This is the turning end of a robot's wrist, to which customers bolt their tools: the tool face lies 100 mm from the wrist centre and needs a 64 mm spigot, eight M4 threads on a 56 mm circle, a 4 mm dowel hole on that circle, and a free passage of 40 mm or more for hoses. Measured from the same centre, it carries a gear with a 54 mm bore from 33 to 53.5 mm, pressed on and secured by two opposite M5 set screws at 45 mm, and runs in a 60 × 76 × 8 mm crossed-roller bearing from 54 to 62 mm, with a 0.5 mm shim ring between gear and bearing, and lip seals on 52 mm at 18.5 to 23.5 mm and on 64 mm at 83 to 88 mm. Peaks are 60 N m of torque and 120 N m of bending, with coolant at the front; 1,500 are made yearly.

Everything sits on one axis, so the flange is a stepped tube, turned in 42CrMo4. Seats and seal tracks are ground, because bearing, gear and lips all need them true.

The diameters rise toward the tool, 52, 54, 60 and 64 mm, so rear seal, gear and bearing all go on from the rear. The step to 64 mm stops the bearing, and the gear traps it from behind, through the shim. The gear's seat is ground to 54.06 mm for the press fit, with a short ramp that leads the gear on. Two shallow flats take the set screws.

The bore is 48 mm. That leaves 2 mm of wall under the rear seal, where no torque passes, and 2 mm on either side of the M4 threads at the face. Bending of 120 N m puts 4 × 120 / (8 × 0.056) = 1.1 kN on the worst screw, which 7 mm of thread in this steel holds easily.

The model, in CadQuery:

```python
"""Tool flange."""

from math import radians, tan

import cadquery as cq

FLANGE_FACE = 100
PINCH = 0.2  # how far a clamped bearing ring stands proud of its seat: more than its width tolerance of 0.12
LEAD = 0.5

J6_BEARING, J6_SHOULDER = (60, 76, 8), 54
J6_CLAMP = J6_SHOULDER + J6_BEARING[2]
REAR_SEAL, REAR_SEAL_AT = (52, 60, 5), 18.5
MITRE_SET = 45
FLANGE_DOWEL = (0, 28)
WHEEL_SEAT = 54.06  # ground, like the wheel's bore of 54: the fit holds 185 N m
FLANGE_TAIL, SEAT_RAMP = REAR_SEAL_AT - 1, (30, 32)
FLANGE_D, BORE_D = 64, 48


def spun(corners):
    """Revolves an outline of (radius, z) about the z axis."""
    return cq.Workplane("XZ").polyline(corners).close().revolve(360, (0, 0, 0), (0, 1, 0))


def drill_point(core, drilled):
    return [(0, -drilled - core / 2 * tan(radians(20))), (core / 2, -drilled)]


# The turned piece, with every outside corner chamfered
seal_r, seat_r, bearing_r = REAR_SEAL[0] / 2, WHEEL_SEAT / 2, J6_BEARING[0] / 2
flange_r, bore_r = FLANGE_D / 2, BORE_D / 2
shoulder = J6_SHOULDER + PINCH
flange = spun([
    (bore_r + LEAD, FLANGE_TAIL),
    (seal_r - LEAD, FLANGE_TAIL),
    (seal_r, FLANGE_TAIL + LEAD),
    (seal_r, SEAT_RAMP[0]),
    (seat_r, SEAT_RAMP[1]),
    (seat_r, shoulder),
    (bearing_r - LEAD, shoulder),
    (bearing_r, shoulder + LEAD),
    (bearing_r, J6_CLAMP),
    (flange_r - LEAD, J6_CLAMP),
    (flange_r, J6_CLAMP + LEAD),
    (flange_r, FLANGE_FACE - LEAD),
    (flange_r - LEAD, FLANGE_FACE),
    (bore_r + LEAD, FLANGE_FACE),
    (bore_r, FLANGE_FACE - LEAD),
    (bore_r, FLANGE_TAIL + LEAD),
])

# Stem screws: M4, drilled at core size, then tapped
tapped = spun([*drill_point(3.3, 10.4), (1.65, -9), (2, -9), (2, 0), (0, 0)]).val()
stem_screws = (
    cq.Workplane("XY", origin=(0, 0, FLANGE_FACE))
    .polarArray(56 / 2, 22.5, 360, 8)
    .eachpoint(lambda at: tapped.moved(at), useLocalCoordinates=True)
)
flange = flange.cut(stem_screws)

# Tool dowel: drilled, then reamed
tool_dowel = spun([*drill_point(3.8, 7.5), (1.9, -6), (2, -6), (2, -0.3), (2.3, 0), (0, 0)])
flange = flange.cut(tool_dowel.translate((*FLANGE_DOWEL, FLANGE_FACE)))

# Set screw flats
flat = cq.Workplane("YZ", origin=(26.4, 0, MITRE_SET)).rect(24, 8).extrude(1.7)
flange = flange.cut(flat).cut(flat.mirror("YZ"))

result = flange
```
